Starboard half of the drum that tilts a toy boat's camera; 50,000 a year. Datum: tilt axis and the drum's middle plane, in mm. Angles run from aft over the top, with the lens looking ahead at 180°.

- Travel: 90°, from ahead to down.
- Frame: an ABS plate 1.2 thick, inner face at 10.8, with a 2.2 hole on the axis.
- Drive: nylon pinion, 12 teeth, module 0.4, 20°, shift +0.25, spanning 6.9 to 9.4. It is fixed at radius 13.2, 78°. From 6.7 inward a stem, up to 3.2 thick, continues on its axis. Tooth force: 3 N.
- Camera: 8 × 8 × 2.6 base, back 7.0 ahead of the axis; lens 6.5 wide. A 6 mm ribbon leaves the back's lower edge.
- Port half: 1.8 peg hole at radius 8, 122°; 1.7 screw at radius 6.2, 310°.
- Window: inside radius 14.7.

Gear, bearing and camera seat all depend on the same axis, so I mould them as one piece. Acetal slides well on the ABS plate and runs well against nylon.

It is a cup with a 1.0 mm skin. The outside radius is 13.2 mm at the middle, 1.5 mm clear of the window, and falls to 11 mm at the side. The end wall is 1.8 mm thick, at 7.2 to 9.0 mm, and carries the teeth within the pinion's width. The toothed arc spans 113°, so about 11° is spare at each end of the travel. A shift of −0.25 matches the pinion.

From −30° to 113° the skin is left out; otherwise the fixed stem would strike it. The ribbon leaves there too.

A 2.0 mm trunnion turns in the plate, with a 3.6 mm shoulder 0.1 mm short of it. Claws grip the camera's base, notched for the ribbon. A 1.6 mm peg and a screw post locate the port half. The cup's inside corners are rounded by 0.4 to 0.6 mm, except in the camera's square seat.

The model, in build123d:

```python
"""Camera cradle."""

import math
from functools import cache
from build123d import *

DRAFT = 1
RIB_DRAFT = 0.6
ROOT = 0.4  # radius in inside corners
WALL_ROOT = 0.6  # the same between the cup's walls, and round the trunnion's shoulder
PLAY = 0.2  # across a fit between moulded pieces: twice what the moulds hold
SMALL_SCREW = 1.7
DRUM_R, DRUM_SIDE_R, DRUM_HALF, DRUM_WALL = 13.2, 11, 9, 1
DRUM_OPEN, DRUM_OPEN_R = (-30, 113), 10  # the way out for the ribbon, and room for the stem on the pinion's axis
TRUNNION, TRUNNION_HUB = 2, 3.6
DRUM_SCREW, DRUM_PEG, PEG_D, PEG_L = (6.2, 310), (8, 122), 1.6, 2.5  # radius, angle
CAMERA_W, CAMERA_BACK, CAMERA_BASE, CAMERA_H, LENS_D = 8, 7, 2.6, 6, 6.5
FLEX_W = 6
FLEX_NOTCH = 1.8
MODULE, PRESSURE, BACKLASH, SHIFT = 0.4, 20, 0.08, 0.25
SECTOR_Z = 54
SECTOR_ENDS = (-3.5, 13.5)  # in teeth from aft
SECTOR_W = 1.8
PLATE_T = 1.2
FRAME_Y = 10.8


def polar(radius, angle, origin=(0, 0)):
    return origin[0] + radius * math.cos(math.radians(angle)), origin[1] + radius * math.sin(math.radians(angle))


def across(y):
    """The x-z plane at y. It faces port."""
    return Plane.XZ.offset(-y)


@cache
def teeth(count, shift):
    """Outline of an involute wheel, with a tooth on +x."""
    pitch, pressure = MODULE * count / 2, math.radians(PRESSURE)
    base, tip, root = pitch * math.cos(pressure), pitch + MODULE * (1 + shift), pitch - MODULE * (1.25 - shift)
    half = (MODULE * (math.pi / 2 + 2 * shift * math.tan(pressure)) - BACKLASH / 2) / (2 * pitch) + math.tan(pressure) - pressure

    def flank(radius, angle, way):
        roll = math.acos(min(base / radius, 1))
        return polar(radius, angle + way * math.degrees(half - math.tan(roll) + roll))

    start, edges = max(base, root), []
    for k in range(count):
        angle, step = k * 360 / count, 360 / count
        for way in (-1, 1):
            edges.append(Edge.make_three_point_arc(*(flank(r, angle, way) for r in (start, (start + tip) / 2, tip))))
            if root < base:
                edges.append(Edge.make_line(flank(root, angle, way), flank(base, angle, way)))
        edges.append(Edge.make_line(flank(tip, angle, -1), flank(tip, angle, 1)))
        edges.append(Edge.make_line(flank(root, angle, 1), flank(root, angle + step, -1)))
    return Face(Wire(edges))


def fan(angles, reach):
    """Corners of a fan about the origin."""
    return [(0, 0), *(polar(reach, angles[0] + (angles[1] - angles[0]) * k / 4) for k in range(5))]


def face_at(builder, y):
    """The largest flat face at that y."""
    return builder.faces().filter_by(Plane.XZ).filter_by_position(Axis.Y, y - 0.01, y + 0.01).sort_by(SortBy.AREA)[-1]


def roots(builder, y):
    """The edges round all that stands free on that face."""
    return face_at(builder, y).inner_wires().edges()


def drum_body(side, inset, end):
    """Half of the drum, so far inside its skin, out to y = side x end."""
    with BuildPart() as body:
        with BuildSketch():
            with BuildLine():
                TangentArc((DRUM_R - inset, 0), (DRUM_SIDE_R - inset, side * DRUM_HALF), tangent=(-0.02, side))
                Polyline((DRUM_SIDE_R - inset, side * DRUM_HALF), (0, side * DRUM_HALF), (0, 0), (DRUM_R - inset, 0))
            make_face()
            Rectangle(3 * DRUM_R, 2 * end, mode=Mode.INTERSECT)
        revolve(axis=Axis.Y)
    return body.part


def drum_half(side, side_wall, plate, root=0.0):
    """A cup with its trunnion, two claws for the camera, and half of the hole for the lens. root: the radius in its inside corners, but for the camera's square seat."""
    floor, grip = side * (DRUM_HALF - side_wall), (CAMERA_W + PLAY) / 2
    with BuildPart() as room:
        add(drum_body(side, DRUM_WALL, abs(floor)))
        with BuildSketch(across(0)):
            for up in (1, -1):
                back, front = PLAY / 2 - CAMERA_BACK, -CAMERA_BACK - CAMERA_BASE - PLAY / 2
                claw = [(back + 1, grip - 1.2), (back + 1, grip + 1), (-DRUM_R, grip + 1), (-DRUM_R, grip - 0.7), (front, grip - 0.7), (front, grip), (back, grip), (back, grip - 1.2)]
                Polygon(*[(x, up * z) for x, z in claw[::up]], align=None)
        extrude(amount=DRUM_HALF, dir=(0, side, 0), taper=0, mode=Mode.SUBTRACT)
        if root:
            fillet([*room.edges().filter_by(GeomType.BSPLINE), *face_at(room, floor).edges()], root)
        with BuildSketch(across(0)):  # notch for the ribbon, through the lip and the back of the lower claw
            with Locations((back + 1, -grip)):
                Rectangle(FLEX_NOTCH, 3, align=(Align.MAX, Align.CENTER))
        extrude(amount=FLEX_W / 2 + 0.3, dir=(0, side, 0))
    with BuildPart() as half:
        add(drum_body(side, 0, DRUM_HALF))
        add(room.part, mode=Mode.SUBTRACT)
        with BuildSketch(across(0)):
            Polygon(*fan(DRUM_OPEN, 2 * DRUM_R), align=None)
        extrude(amount=floor, dir=(0, 1, 0), mode=Mode.SUBTRACT)
        with BuildSketch(across(0)):
            Polygon(*fan(DRUM_OPEN, 2 * DRUM_R), align=None)
            Circle(DRUM_OPEN_R, mode=Mode.SUBTRACT)
        extrude(amount=DRUM_HALF, dir=(0, side, 0), mode=Mode.SUBTRACT)
        with BuildSketch(across(side * DRUM_HALF)):
            Circle(TRUNNION_HUB / 2)
        extrude(amount=abs(plate) - PLAY / 2 - DRUM_HALF, dir=(0, side, 0))
        with BuildSketch(across(side * DRUM_HALF)):
            Circle(TRUNNION / 2)
        extrude(amount=abs(plate) + PLATE_T - DRUM_HALF, dir=(0, side, 0))
        chamfer(half.faces().sort_by(Axis.Y)[-1 if side > 0 else 0].edges(), 0.3)
        with BuildSketch(Plane.YZ.offset(-CAMERA_BACK - CAMERA_BASE)):
            Circle((LENS_D + PLAY) / 2)
        extrude(amount=-CAMERA_H, mode=Mode.SUBTRACT)
    return half.part


@cache
def make_camera_cradle():
    """The starboard half of the drum, with the gear sector."""
    floor = DRUM_HALF - SECTOR_W
    with BuildPart() as cradle:
        with BuildSketch(across(DRUM_HALF)):
            Circle(DRUM_OPEN_R)
        extrude(amount=SECTOR_W)
        with BuildSketch(across(0)):
            with Locations(polar(*DRUM_SCREW)):
                Circle(SMALL_SCREW + 0.1)
            with Locations(polar(*DRUM_PEG)):
                Circle(PEG_D - 0.2)
        extrude(amount=-floor, taper=-RIB_DRAFT)
        fillet(roots(cradle, floor), ROOT)
        add(drum_half(1, SECTOR_W, FRAME_Y, WALL_ROOT))
        fillet(roots(cradle, DRUM_HALF), WALL_ROOT)
        with BuildSketch(across(DRUM_HALF)):
            add(teeth(SECTOR_Z, -SHIFT))
            Polygon(*fan([end * 360 / SECTOR_Z for end in SECTOR_ENDS], 2 * DRUM_R), align=None, mode=Mode.INTERSECT)
        extrude(amount=SECTOR_W)
        with BuildSketch(across(0)):
            with Locations(polar(*DRUM_PEG)):
                Circle(PEG_D / 2)
        extrude(amount=PEG_L, taper=DRAFT)
        with BuildSketch(across(0)):
            with Locations(polar(*DRUM_SCREW)):
                Circle(0.41 * SMALL_SCREW)
        extrude(amount=-floor - 0.5, taper=RIB_DRAFT, mode=Mode.SUBTRACT)
    return cradle.part


result = make_camera_cradle()
```
